This part turns on a robot's base and carries its shoulder. Datum: slewing axis and base foot; x ahead, y left, z up.

- Slewing reducer: face z 270, pilot 450, fourteen M16 at radius 244. Above it, on the axis: 125 bearing at z 314, 100 seal at z 331.
- Slewing motor, upright at y −168, face z 368: pilot 114.3, four M12 on 200.
- Shoulder axis along y at x 312, z 670. Reducer: face y 108, pilot 340, sixteen M12 on 380. Its motor, from the right: face y 40, same pilot and screws.
- Spring balancer, 324 wide, centred on y 20, on two 45 pins at x −602, z 615. It pulls the lower arm's lug, at radius 265, back with 18 kN.
- The lower arm swings 60° back and 75° ahead, with end buffers.
- Slewing stop: a pawl, 40 wide and 30 thick, hangs in front on a 24 shoulder screw with M20 thread, at y 0, z 304, on a face at x 292. Just past half a turn either way, a rib on the base has swung it 35° against a lug.
- Cables: on the table, z 366, a riser plate on three M6 (x −140, −80 and 72, y −44) and a clamp on two (x −15 and 105, y 150).

Shoulder peak: 13.5 kN m. Lifted by crane. 500 a year.

Everything meets here at odd heights, so one cored sand casting replaces a large weldment. Ductile iron suits the fork, which takes the balancer's 18 kN at every stroke.

A round skirt and table sit on the slewing reducer. The shoulder's drum is 432 across with an 18 mm wall, on a hollow pedestal. A slot in the pedestal lets the lower arm's balancer lug swing through. The bores for the shoulder's reducer and motor are cut in one set-up, because together they centre the input gear on the motor's shaft.

Two cheeks, 26 thick with inner faces 328 apart, leave 2 mm each side of the balancer. The right one stands back from the slewing motor.

A block under the drum and a nose in front of it carry the buffers, square to the pads that meet them. The pedestal's front pocket ends at y 24, which leaves 20 mm of iron before the room for the rear buffer. If it ran on to y 44, where that room begins, only a 2 mm neck would join the walls there, too thin to cast. The boss on top has an M24 thread for an eyebolt. The eyebolt's collar is 50 across, but the boss as cast is flat for only 39 between its rounded edges. So the top is milled 3 mm down to z 945, where it is 54 wide, and the thread is cut 38 deep from there. Faces carry 3 mm of stock, and the screws to the slewing reducer go in from above.

The part in build123d (millimetres):

```python
"""Turret."""

import math
from collections import namedtuple
from functools import cache
from build123d import *

Holes = namedtuple("Holes", "plane spots z way d depth tap thread sink sink_depth reamed nut slot", defaults=(0, 0, 0, 0, False, 0, 0))  # slot: how much longer it is along X
Seat = namedtuple("Seat", "plane top floor d open lead spigot fit", defaults=(0, 0, 0, False))  # a bore or a faced ring; open: the diameter that is clear already
Flat = namedtuple("Flat", "plane top floor span corner")  # a milled face; span: x0, x1, y0, y1
Rim = namedtuple("Rim", "plane z way d behind span", defaults=(False, (0, 360)))  # a faced flange's outer edge, chamfered; behind: on the side away from the tool
Motor = namedtuple("Motor", "name square flange length pilot circle screw shaft shaft_end key cap cap_length socket kg torque")
PITCH = {3: 0.5, 4: 0.7, 5: 0.8, 6: 1, 8: 1.25, 10: 1.5, 12: 1.75, 16: 2, 20: 2.5, 24: 3}
TAP_DRILL = {3: 2.5, 4: 3.3, 5: 4.2, 6: 5, 8: 6.8, 10: 8.5, 12: 10.2, 16: 14, 20: 17.5, 24: 21}
CLEARANCE = {3: 3.4, 4: 4.5, 5: 5.5, 6: 6.6, 8: 9, 10: 11, 12: 13.5, 16: 17.5, 20: 22}
HEAD = {3: (5.5, 2.5), 4: (7, 3), 5: (8.5, 4), 6: (10, 5), 8: (13, 6), 10: (16, 8), 12: (18, 10), 16: (24, 14), 20: (30, 17)}  # ISO 4762: head, key
CENTRE = [(0, 0)]


def facing(way, x=0, y=0, z=0):
    normal = [int(way[0] + "1") * (way[1] == letter) for letter in "XYZ"]
    return Plane((x, y, z), (0, 1, 0) if way[1] == "X" else (1, 0, 0), normal)


def polar(radius, angle):
    return radius * math.cos(math.radians(angle)), radius * math.sin(math.radians(angle))


def circle(d, count, first=0):
    return [polar(d / 2, first + 360 * k / count) for k in range(count)]


def grid(xs, ys):
    return [(x, y) for x in xs for y in ys]


def tapped(plane, spots, z, way, m, thread, through=False):
    return Holes(plane, spots, z, way, TAP_DRILL[m], thread + (0 if through else 3 * PITCH[m]), m, thread)


def clear(plane, spots, z, way, m, depth, sunk=0):
    return Holes(plane, spots, z, way, CLEARANCE[m], depth, sink=HEAD[m][0] + (1 if m < 10 else 2) if sunk else 0, sink_depth=sunk)


def reamed(plane, spots, z, way, d, depth):
    return Holes(plane, spots, z, way, d, depth, reamed=True)


def radial(plane, z, angle):
    """A plane on the axis that looks outward at this angle."""
    return Plane(plane.from_local_coords((0, 0, z)), plane.z_dir, plane.from_local_coords(polar(1, angle)) - plane.origin)


def zero_hole(plane, z, angle, radius):
    """With an axis at zero, a gauge's two pins enter such a hole in each of its links."""
    return reamed(radial(plane, z, angle), CENTRE, radius, -1, 6, 9)


J2_X, J2_Z = 312, 670
ARM_L = 1075
FORE_Z = 225
J2_LIMITS = (-60, 75)
OVERRUN = 1  # degrees from a limit to its buffer
UP, DOWN, LEFT, RIGHT, AHEAD, BACK = (facing(way) for way in ("+Z", "-Z", "+Y", "-Y", "+X", "-X"))
STOCK = 3  # on the castings' machined faces
EDGE_BREAK = 1  # on the cut edges of castings and plate that a hand meets
DRAFT, LEAST_DRAFT = 2, 1.2
MAIN_MOTOR = Motor("AC servo motor 200 V 5.5 kW, 30 N m and 36 A at stall, 4000 rpm at most, with 90 V brake and absolute encoder", 174, 18, 230, 114.3, 200, 12, 32, 62, (10, 8, 45), 84, 45, (64, 40), 29, 30)
J1_CASE_SPOTS = [polar(244, a) for a in (40, 55, 70, 85, 100, 150, 165, 180, 195, 235.5, 247, 293, 308, 323)]
J2_CASE_SPOTS = circle(380, 16, 11.25)
BUFFERS = {"Stop buffer": (75, 40, 12), "Elbow buffer": (50, 25, 10)}  # diameter, height, stud
BUFFER_STUD = 14
PAWL_SWING = 35
ZERO_BOSS_ANGLE, ZERO_BOSS_R = 95, 274
SKIRT_D, SKIRT_Z, TABLE_D, TABLE_Z = 566, 270, 590, (336, 366)
J2_AXIS = facing("+Y", x=J2_X, z=J2_Z)
DRUM_D, DRUM_Y, DRUM_WALL = 432, (-90, 108), 18
TURRET_PARTING, DRUM_JOINT = 352, -14  # the mould parts at this height, and the two cores under the drum meet at this y
J1_MOTOR = facing("+Z", y=-168)
J1_MOTOR_Z = 368
BALANCER_Y, TRUNNION_X, TRUNNION_Z = 20, -602, 615
TRUNNION = facing("+Y", TRUNNION_X, BALANCER_Y, TRUNNION_Z)
CHEEK_Y = (164, 190)  # inner and outer face, from the balancer's middle
CHEEK = [(-30, 345), (-70, 490, 120), (-650, 714, 62), (-660, 575, 150), (-530, 368, 150), (-530, 298, 12), (-190, 312), (-190, 345)]
FAR_CHEEK = [(-112, 345), (-114, 507, 60), *CHEEK[2:]]  # stands back from the J1 motor
PEDESTAL = [(110, 345), (110, 640), (501, 590), (441, 424, 40), (326, 345)]
LUG_WAY = [(60, 366), (262, 366, 12), (266, 470), (150, 680), (60, 680)]  # the balancer's lug swings through here
LEDGE = [(100, -250), (400, -130, 60), (400, 130, 60), (100, 250)]
LIFT_BOSS = (250, -50, 945)  # its top as milled
MAIN_MOTOR_SPOTS = circle(MAIN_MOTOR.circle, 4, 45)
TRUNNION_SPOTS = circle(66, 4, 45)
J2_GREASE_SPOTS = circle(286, 2, 90)
J1_GREASE_SPOTS = [(-150, 60), (150, -125)]
PAWL_AXIS = facing("+X", x=292, z=304)
PAWL_W = 40
PAWL_T = 30
PAWL_PIN = 24
PAWL_PIN_SUNK = 19.5
ARM_AT_STOPS = [Pos(J2_X, 0, J2_Z) * Rot(0, limit + side * OVERRUN, 0) for limit, side in zip(J2_LIMITS, (-1, 1))]
BELLY_PAD = (182, 102, 215)  # on the lower arm
J2_STOPS = [facing("-X", 290, 104, 407), Plane(ARM_AT_STOPS[1] * facing("-X", *BELLY_PAD).offset(-BUFFERS["Stop buffer"][1]).location * Rot(0, LEAST_DRAFT, 0))]
NOSE_HEEL, NOSE_TOE = (tuple(J2_STOPS[1].from_local_coords((DRUM_JOINT - BELLY_PAD[1], along)))[::2] for along in (132, -47))
J2_NOSE, J2_NOSE_Y = [(*NOSE_HEEL, 8), (*NOSE_TOE, 8), (633, 478, 14), (418, 413, 8)], 142  # carries the front buffer
TURRET_CLAMP = (45, 150)
RISER_SPOTS = grid((-140, -80, 72), [-44])
TURRET_FLATS = [Flat(J1_MOTOR, J1_MOTOR_Z + STOCK, J1_MOTOR_Z, (-93, 93, -145, 93), 25),
                Flat(UP, LIFT_BOSS[2] + STOCK + 1, LIFT_BOSS[2], (200, 300, -90, -10), 25)]  # the eyebolt's collar, 50 across, bears here
CENTRE_BEARING_SEAT = Seat(UP, 314, 327.2, 125.02, 90, 0.5, fit=True)  # H7, with end float: the turret slides over this outer ring, which stands still to its load
TURRET_SEATS = [Seat(UP, 267, 270, 580, 430), Seat(UP, 270, 284, 450, 430, 1, fit=True), Seat(UP, 311, 314, 180, 90), CENTRE_BEARING_SEAT,
                Seat(UP, CENTRE_BEARING_SEAT.floor, 329, 116, 90), Seat(UP, 344, 341, 124, 90), Seat(UP, 341, 331, 100, 90, 0.5, fit=True),
                Seat(J1_MOTOR, 368, 362, MAIN_MOTOR.pilot, 70, 1, fit=True),
                Seat(J2_AXIS, 111, 108, 446, 320), Seat(J2_AXIS, 37, 40, 256, 100), Seat(J2_AXIS, 40, 41.2, MAIN_MOTOR.pilot, 110, 1),
                *(Seat(TRUNNION, side * a, side * b, d, 0, lead, fit=lead > 0) for side in (1, -1) for a, b, d, lead in ((195, 192, 110, 0), (192, 162, 45, 1)))]
J2_PILOTS = [Seat(J2_AXIS, 108, 73, 340, 320, 1, fit=True), Seat(J2_AXIS, 70, 36, MAIN_MOTOR.pilot, 100, fit=True)]  # cut in one set-up: they centre the input gear
TURRET_RIMS = [Rim(J2_AXIS, DRUM_Y[1], -1, DRUM_D - 3), *(Rim(TRUNNION, side * 192, -side, 100) for side in (1, -1))]
FORK_LIFT_SPOTS, PEDESTAL_SPOT = [(-155, 446), (-155, 394)], (366, 448)
TURRET_HOLES = [clear(UP, J1_CASE_SPOTS, J1_MOTOR_Z + STOCK, -1, 16, 104, 55), tapped(J2_AXIS, J2_GREASE_SPOTS, 46, 1, 10, 24, True),
                *(tapped(RIGHT, FORK_LIFT_SPOTS, side * CHEEK_Y[1] - BALANCER_Y, -side, 16, 26, True) for side in (1, -1)),
                tapped(J2_AXIS, J2_CASE_SPOTS, 108 + STOCK, -1, 12, 27)._replace(depth=78), tapped(J1_MOTOR, MAIN_MOTOR_SPOTS, 368, -1, 12, 20),
                tapped(J2_AXIS, MAIN_MOTOR_SPOTS, 40, 1, 12, 20),
                *(tapped(TRUNNION, TRUNNION_SPOTS, side * 192, -side, 8, 16) for side in (1, -1)),
                tapped(UP, [(TURRET_CLAMP[0] + x, TURRET_CLAMP[1]) for x in (-60, 60)], 366, -1, 6, 14),
                tapped(UP, RISER_SPOTS, 366, -1, 6, 14),
                *(tapped(seat, CENTRE, 0, -1, BUFFERS["Stop buffer"][2], BUFFER_STUD + 4) for seat in J2_STOPS),
                tapped(PAWL_AXIS, CENTRE, 0, -1, 20, 51), reamed(PAWL_AXIS, CENTRE, 0, -1, PAWL_PIN, PAWL_PIN_SUNK), tapped(RIGHT, [PEDESTAL_SPOT], 6 - DRUM_Y[1], 1, 10, 15),
                tapped(UP, J1_GREASE_SPOTS, 366, -1, 10, 28, True),
                tapped(UP, [LIFT_BOSS[:2]], LIFT_BOSS[2], -1, 24, 38)]  # for the eyebolt
J3_ON_ARM = facing("+Y", z=ARM_L)
FORE = facing("+X", z=FORE_Z)
WRIST_FLANGE_D = 184
HEAD_D = 142
DISC_D = 204
BARREL_D = 184
ZERO_HOLES = {
    "Base": [zero_hole(UP, 211, ZERO_BOSS_ANGLE, ZERO_BOSS_R)],
    "Turret": [zero_hole(UP, 300, ZERO_BOSS_ANGLE, SKIRT_D / 2 + 2), zero_hole(J2_AXIS, 90, 22.5, DRUM_D / 2)],
    "Lower arm": [zero_hole(LEFT, 160, 22.5, 203), zero_hole(J3_ON_ARM, 185, 210, 160)],
    "Elbow housing": [zero_hole(LEFT, 120, 210, 160)],
    "Forearm": [zero_hole(FORE, 971, 180, 100)],
    "Wrist body": [zero_hole(AHEAD, -207.5, 180, WRIST_FLANGE_D / 2), zero_hole(LEFT, -25, 306, HEAD_D / 2)],
    "Bending housing": [zero_hole(LEFT, -59, 36, DISC_D / 2), zero_hole(UP, -132, 270, BARREL_D / 2)],
    "Tool flange": [zero_hole(UP, 7.5, 270, 80)],
}


def outline(points, plane=Plane.XY):
    """A polygon; a third number at a corner rounds it."""
    turn = sum(a[0] * b[1] - b[0] * a[1] for a, b in zip(points, [*points[1:], points[0]]))
    with BuildSketch(plane) as sketch:
        Polygon(*[p[:2] for p in (points if turn > 0 else points[::-1])], align=None)
        for x, y, radius in (p for p in points if len(p) > 2):
            fillet(sketch.vertices().sort_by_distance((x, y, 0))[0], radius)
    return sketch.sketch


def oblong(x0, x1, y0, y1, radius):
    return [(x0, y0, radius), (x1, y0, radius), (x1, y1, radius), (x0, y1, radius)]


def centred(size, radius):
    return oblong(-size[0] / 2, size[0] / 2, -size[1] / 2, size[1] / 2, radius)


def spun(profile, plane=Plane.XY):
    """A solid of revolution about the plane's normal, from corners (diameter, z)."""
    with BuildPart() as solid:
        side = Plane(plane.origin, plane.x_dir, -plane.y_dir)
        revolve(outline([(d / 2, *rest) for d, *rest in profile], side), Axis(plane.origin, plane.z_dir))
    return solid.part


def prism(points, plane, z0, z1, edge=0, draft=0, both=False):
    """An outline drawn from z0 to z1; edge rounds it at z1, or at both ends."""
    start = plane.offset(z0)
    if z1 < z0:
        start, points = Plane(start.origin, start.x_dir, -start.z_dir), [(x, -y, *r) for x, y, *r in points]
    with BuildPart() as solid:
        extrude(outline(points), abs(z1 - z0), taper=draft)
        if edge:
            ends = solid.faces().sort_by(Axis.Z)
            fillet(ends[-1].edges() + (ends[0].edges() if both else []), edge)
    return start.location * solid.part


def wall(points, y0, y1, edge=0):
    """An outline in X and Z, from y0 to y1."""
    return prism(points, RIGHT, -y0, -y1, edge, both=True)


def drafted(points, parting, ends, edge=0):
    """An outline in X and Z at y = parting, which leans in toward each of its ends."""
    return [prism(points, RIGHT, -parting, -y, edge, LEAST_DRAFT) for y in ends]


def cut(*solids):
    if solids:
        add(list(solids), mode=Mode.SUBTRACT)


def long_hole(h):
    with BuildPart() as solid:
        with BuildSketch(Plane.XY.offset(h.z)):
            SlotCenterToCenter(h.slot, h.d)
        extrude(amount=h.way * h.depth)
    return solid.part


def drilled(patterns):
    for h in patterns:
        point = h.d / 2 / math.tan(math.radians(59))
        steps = [(d, depth) for d, depth in ((h.sink, h.sink_depth), (h.tap, h.thread)) if d]
        steps += [(h.d, h.depth)] if h.depth > h.thread else []
        starts = [0, *(depth for _, depth in steps)]
        profile = [(0, 0), *(p for (d, depth), start in zip(steps, starts) for p in ((d, start), (d, depth))), (0, h.depth + point)]
        hole = long_hole(h) if h.slot else spun([(d, h.z + h.way * z) for d, z in profile])
        yield from (h.plane.location * Pos(*spot) * hole for spot in h.spots)


def bored(seats):
    for s in seats:
        lead = math.copysign(s.lead, s.floor - s.top)
        mouth = [(s.d + 2 * s.lead, s.top), (s.d, s.top + lead)] if lead else [(s.d, s.top)]
        yield spun([(s.spigot, s.top), *mouth, (s.d, s.floor), (s.spigot, s.floor)], s.plane)


def broken(rims):
    for r in rims:
        (first, last), into = r.span, EDGE_BREAK * (-r.way if r.behind else r.way)
        corners = [(r.d / 2 + across * EDGE_BREAK, r.z + deep * into) for across, deep in ((-2, -1), (1, -1), (1, 2))]
        with BuildPart() as edge:
            revolve(outline(corners, Plane.XZ), Axis.Z, last - first)
        yield r.plane.location * Rot(0, 0, first) * edge.part


def pawl_lug(side):
    """Its slanted face is where the swung pawl's flank lies."""
    near, far = (Vector(PAWL_W / 2, -down).rotate(Axis.Z, PAWL_SWING) for down in (10, 52))
    return [(side * x, *rest) for x, *rest in ((near.X, 45), (near.X, near.Y), (far.X, far.Y, 2), (76, far.Y, 6), (84, 45))]


def lift_boss():
    x, y, z = *LIFT_BOSS[:2], LIFT_BOSS[2] + STOCK
    with BuildPart() as boss:
        add(wall([(x - 80, z - 130), (x - 50, z, 30), (x + 50, z, 40), (x + 100, z - 90)], y - 40, y + 40))
        add(prism([(y - 34, z - 131), (y + 34, z - 131), (y + 31, z + 1), (y - 31, z + 1)], AHEAD, x - 90, x + 110), mode=Mode.INTERSECT)
        fillet([edge for edge in boss.edges() if abs(edge.center().Y - y) > 30], 12)
    return boss.part


@cache
def turret_skin():
    low, top = TABLE_Z
    with BuildPart() as pedestal:
        add(drafted(PEDESTAL, DRUM_JOINT, (DRUM_Y[0] + 8, DRUM_Y[1] - 6), 14))
        cut(prism(LUG_WAY, RIGHT, -DRUM_JOINT, -120, draft=-LEAST_DRAFT), prism(oblong(-60, 43, -43, 60, 6), J2_STOPS[0], 0, 60))
    with BuildPart() as skin:
        add(spun([(0, SKIRT_Z - STOCK), (SKIRT_D, SKIRT_Z - STOCK, 12), (SKIRT_D + 4, low - 4, 4), (TABLE_D, low, 4), (TABLE_D + 2, TURRET_PARTING), (TABLE_D + 1, top, 10), (0, top)]))
        add([prism(LEDGE, UP, TURRET_PARTING, z, 10, DRAFT) for z in (low + 2, top)])
        add(pedestal.part)
        add(spun([(0, DRUM_Y[0]), (DRUM_D - 2, DRUM_Y[0], 12), (DRUM_D + 2, DRUM_JOINT), (DRUM_D - 3, DRUM_Y[1] + STOCK, 2.5), (0, DRUM_Y[1] + STOCK)], J2_AXIS))
        for side in (1, -1):
            add(wall(CHEEK if side > 0 else FAR_CHEEK, *(BALANCER_Y + side * y for y in CHEEK_Y), 8))
            add(spun([(0, side * 170), (104, side * 170), (100, side * 195), (0, side * 195)], TRUNNION))
            add(drafted([(-524, 302, 6), (-230, 322), (-230, 352), (-524, 326, 6)], BALANCER_Y + side * 175, [0]))
        add(prism(centred((184, 184), 24), J1_MOTOR, TURRET_PARTING, J1_MOTOR_Z + STOCK, draft=DRAFT))
        add(prism(oblong(-28, 28, -24, 45, 6), PAWL_AXIS, -20, 0))
        add([prism(pawl_lug(side), PAWL_AXIS, -30, PAWL_T + 2) for side in (1, -1)])
        x, y, z = J2_STOPS[0].origin
        add(prism([(x, y - 60), (x + 64, y - 60), (x + 52, y + 38, 14), (x, y + 38)], UP, low + 14, z + 38))
        add(drafted(J2_NOSE, DRUM_JOINT, [J2_NOSE_Y], 3))
        add(lift_boss())
    return skin.part


@cache
def turret_rooms():
    """Under the table, in the drum, and the pedestal's two pockets."""
    table = spun([(0, 230), (444, 230), (440, 338, 12), (168, 338, 8), (164, 311), (95, 311), (93, 344), (124, 344), (144, 366), (100, 366), (96, 400), (0, 400)])
    motor = spun([(0, 330), (86, 330), (83, 400), (0, 400)], J1_MOTOR)
    inside = DRUM_D - 2 * DRUM_WALL
    drum = spun([(0, -100), (inside, -100), (inside - 6, 46, 8), (260, 46), (244, 37), (110, 37), (108, 70), (331, 70, 2), (333, 120), (0, 120)], J2_AXIS)
    return [table + motor, drum, *drafted([(288, 382, 8), (330, 382, 10), (406, 430, 6), (402, 453, 6), (290, 441, 10)], -100, [24]),  # ends 20 short of the rear buffer's room
            *drafted([(132, 384, 10), (250, 384, 10), (250, 446, 10), (132, 524, 10)], -100, [-36])]


skin = turret_skin()
rooms = turret_rooms()
flats = TURRET_FLATS
seats = TURRET_SEATS + J2_PILOTS
holes = TURRET_HOLES + ZERO_HOLES["Turret"]
rims = TURRET_RIMS

with BuildPart() as piece:
    add(skin)
    cut(*rooms)
    for flat in flats:
        cut(prism(oblong(*flat.span, flat.corner), flat.plane, flat.top, flat.floor))
    cut(*bored(seats))
    cut(*broken(rims))
    cut(*drilled(holes))

result = piece.part
```
